- Carries the reflector of a light barrier that looks across a conveyor belt. 20 a year, for indoor use.
- It is screwed to the outer face of the conveyor's side plate. Datum: midway between the plate's two M4 threads, which are 46 mm apart on a level line.
- The plate's top edge is 10 mm above the datum.
- The reflector is a self-adhesive tile, 26 mm wide, 44 mm high and 3 mm thick. It must face the belt, with its middle 40 mm above the datum, clear of the plate's edge.
- A box may knock the post's top with 50 N; the reflector must stay in line.

A flat piece is enough, because the reflector can be stuck to the same face that lies against the side plate: above the plate's edge this face looks straight at the belt. No bend is needed, and the tile sits over the plate, out of the way.

The outline is an upside-down T. The foot is 58 x 20 mm, with 4.5 mm holes on the 46 mm pitch. The stem is 30 mm wide, 2 mm more than the tile on each side, and ends 65 mm above the screws, 3 mm past the tile.

I cut it by laser from 6 mm aluminium 6061. A 50 N knock at the top acts 55 mm above the plate's edge: 2.75 N m on 180 mm³ is 15 MPa, and the stem gives by less than 0.1 mm. Tumbling takes off the sharp edges.

The model, in CadQuery:

```python
"""Reflector post. y points up, and z away from the side plate, whose outer face is z = 0. The brief's datum is at (0, 38, 0)."""

import cadquery as cq

ROLLER_Z = 802
EYE_Z, EYE_SCREWS = (830, 902), 46
HOOD = (31, 30, 58)
REFLECTOR_POST_T = 6
CLEARANCE = {2.5: 2.9, 3: 3.4, 4: 4.5, 5: 5.5, 6: 6.6, 8: 9}
SIDES = (-1, 1)

EYE_SPAN = tuple(z - ROLLER_Z for z in EYE_Z)
EYE_SCREW_V = EYE_SPAN[0] + 10
EYE_HOLES = [(side * EYE_SCREWS / 2, EYE_SCREW_V) for side in SIDES]

top = EYE_SPAN[1] + 3

foot = (
    cq.Workplane("XY")
    .center(0, EYE_SCREW_V)
    .rect(HOOD[2], 20)
    .extrude(REFLECTOR_POST_T)
    .edges("|Z")
    .fillet(3)
)

upright = (
    cq.Workplane("XY")
    .center(0, (EYE_SCREW_V + top) / 2)
    .rect(HOOD[1], top - EYE_SCREW_V)
    .extrude(REFLECTOR_POST_T)
    .edges("|Z")
    .fillet(3)
)

result = (
    foot.union(upright)
    .faces(">Z")
    .workplane(origin=(0, 0, REFLECTOR_POST_T))
    .pushPoints(EYE_HOLES)
    .hole(CLEARANCE[4])
)
```
